A drone's tank and its battery each drop in from above and must lock by themselves. This is the sliding bolt that does it: two a machine, 600 a year.

Measure from the housing's front face, with x toward the load. The housing has a 12.6 mm bore, 18 mm deep, with a flat 4.8 mm below the axis. Behind that is a 10.6 mm bore for a spring of 10 mm outside and 8.4 mm inside, which pushes forward and is 17.5 mm long with the bolt out. The rear wall's outer face is at x -27, and its hole is 6.5 mm at the tank and 6.6 mm at the battery. A pull knob with an M5 insert 7.8 mm deep sits against that face and stops the bolt.

The tank's ledge starts 2 mm from the face and the battery's top 1 mm from it. The ledge lies 6 mm below the bolt's axis, and the battery's top 4.5 mm below it, where foam under the pack presses it up against the bolt. Both must be held from above, and both push the bolt back on their way down. Travel is 10 mm. The worst upward load is 130 N. Expect spray and grit.

The piece is round except at its nose, so it is turned from 12 mm 6061 bar and then milled in one further setting. It stands 9 mm out of the housing, so it overlaps the tank's ledge by 7 mm and the battery by 8 mm, and the 10 mm travel draws it fully clear.

A 45 degree bevel on top turns the load's descent into a push backwards. The underside is milled flat 4.5 mm below the axis. That gives a level face to hold with, and in the housing's flat it keeps the bevel facing up.

The 12 mm head reaches 8 mm into the bore, and its shoulder takes the spring. A 6 mm stem runs through the spring and the rear wall to an M5 end for the knob, 7 mm long with its run-out groove. Even with 130 N at the very tip, bending stress stays below 40 MPa, so aluminium is enough. Anodising protects it.

The part in OpenSCAD (millimetres):

```openscad
// Latch bolt. What comes down on its bevel pushes it back; its flat underside then holds that down.

$fn = 96;
eps = 0.01;

BEAM_W = 25;
GUIDE_WALL = 2;
BOLT_D = 12;
BOLT_FLAT = 4.5;
BOLT_OUT = 9;
BOLT_IN = 8;
BOLT_STEM_D = 6;
BOLT_THREAD = 7;
LATCH_LENGTH = GUIDE_WALL + BEAM_W;

BOLT_END = -LATCH_LENGTH - BOLT_THREAD;
BOLT_RELIEF = [3.8, 2];  // diameter, width

// (radius, place along the axis)
BOLT = [
    [0, BOLT_END],
    [2, BOLT_END],
    [2.5, BOLT_END + 0.5],
    // The run-out of the thread, up to its shoulder
    [2.5, -LATCH_LENGTH - BOLT_RELIEF[1]],
    [BOLT_RELIEF[0] / 2, -LATCH_LENGTH - BOLT_RELIEF[1]],
    [BOLT_RELIEF[0] / 2, -LATCH_LENGTH],
    [BOLT_STEM_D / 2, -LATCH_LENGTH],
    [BOLT_STEM_D / 2, -BOLT_IN],
    [BOLT_D / 2, -BOLT_IN],
    [BOLT_D / 2, BOLT_OUT],
    [0, BOLT_OUT]
];

// (x, z), drawn past the bolt along the slope
BOLT_BEVEL = [
    [-eps, BOLT_D / 2 + eps],
    [BOLT_OUT + eps, BOLT_D / 2 - BOLT_OUT - eps],
    [BOLT_OUT + eps, BOLT_D / 2 + eps]
];

module flat() {
    translate([-BOLT_IN - 1, -BOLT_D, -BOLT_FLAT - BOLT_D])
        cube([BOLT_IN + BOLT_OUT + 2, 2 * BOLT_D, BOLT_D]);
}

module bevel() {
    rotate([90, 0, 0])
        linear_extrude(2 * BOLT_D, center = true)
            polygon(BOLT_BEVEL);
}

difference() {
    rotate([0, 90, 0])
        rotate_extrude()
            polygon(BOLT);
    flat();
    bevel();
}
```
